- Carries both driven wheels and their gear in the swivelling cage under a toy car. Up to 310 rpm.
- Datum: x = 0 at the cage's middle, along the axle.
- Gear: bore 1.98 mm, from x = -7.5 to -4.8. Its teeth push it outward, to -x.
- Two wheel hubs: bore 1.98 mm, 4.4 mm long, inner faces at x = ±7.5. Tyres are 15 mm across, centred at x = ±9.
- Bearings: plastic slots 2.1 mm wide, x = ±11.9 to ±14.2. The cage's wall is at ±15.8.
- A pinion turns 4 mm above the axis.
- Worst load: 20 N on the two wheels while the car is pushed and its gear is locked. The tyres skid at 120 mN m, both together, with 8 N each; the gear's teeth then take 27 N sideways, at x = -4.
- Gear and hubs must sit in place without gauges, and not slip.
- 100,000 a year.

Three pieces have to end up at fixed places, so the axle itself sets them. Its middle is 3 mm thick from x = -4.8 to 7.5. The gear stops at one shoulder, the right hub at the other, and the left hub closes up against the gear, where it also takes the gear's thrust. The middle's 1.5 mm radius stays well under the pinion.

The ends are 2 mm and stop at ±14.4, inside the cage's wall. The left shoulder is loaded most. The left bearing's 26 N, 8.2 mm away, less the tyre's 8 N at 4.2 mm, plus the teeth's 27 N, which overhang the shoulder by 0.8 mm, bends it with about 200 N mm: with the wheels' load, some 260 MPa in 2 mm steel, and just under 300 MPa if only the 1.92 mm inside the grooves of the knurl beside it is counted. Drawn C10C carries that.

Heading from 3 mm wire with reduced ends makes no swarf, and at this volume it beats turning. Knurls under gear and hubs keep them from slipping: on plain ends, a 0.02 mm press would hold only about half of the gear's 120 mN m. The knurls are straight, 2.08 mm over the crests, and rolled from x = -11.5 to -5 and from 7.7 to 11.5, clear of the bearings. Their 32 crests stand 0.05 mm deep in the gear, over the 2.2 mm between its bore's lead-ins, so 120 mN m loads its acetal with 34 MPa, about half its yield. One knurl serves gear and left hub, so the gear keeps its grooves as it is pressed past the hub's seat. The ends have 0.3 mm chamfers.

The part in CadQuery (millimetres):

```python
"""Drive axle, drawn along z: z here is the brief's x."""

import math
import cadquery as cq

SHAFT = 2.0
JOURNAL = 3.0
DRIVE_WHEEL_X = 7.5
DRIVE_AXLE_X = 14.4
CROWN_X = 4.8
KNURLS = ((-11.5, -5), (7.7, 11.5))  # under left hub and gear, and under the right hub; clear of the bearings
CRESTS, CREST_D, GROOVE_D = 32, 2.08, 1.92

r = SHAFT / 2
profile = [
    (0, -DRIVE_AXLE_X),
    (r - 0.3, -DRIVE_AXLE_X),
    (r, -DRIVE_AXLE_X + 0.3),
    (r, -CROWN_X),
    (JOURNAL / 2, -CROWN_X),
    (JOURNAL / 2, DRIVE_WHEEL_X),
    (r, DRIVE_WHEEL_X),
    (r, DRIVE_AXLE_X - 0.3),
    (r - 0.3, DRIVE_AXLE_X),
    (0, DRIVE_AXLE_X),
]
knurl = [
    (d / 2 * math.cos(a), d / 2 * math.sin(a))
    for k in range(2 * CRESTS)
    for d, a in [(GROOVE_D if k % 2 else CREST_D, math.pi * k / CRESTS)]
]

part = cq.Workplane("XZ").polyline(profile).close().revolve(360, (0, 0), (0, 1))

for start, end in KNURLS:  # the plain surface gives way to crests and grooves
    low, high = GROOVE_D / 2 - 0.1, CREST_D / 2 + 0.1
    plane = cq.Workplane("XY", origin=(0, 0, start))
    part = part.cut(plane.circle(high).circle(low).extrude(end - start))
    part = part.union(plane.polyline(knurl).close().extrude(end - start))

result = part
```
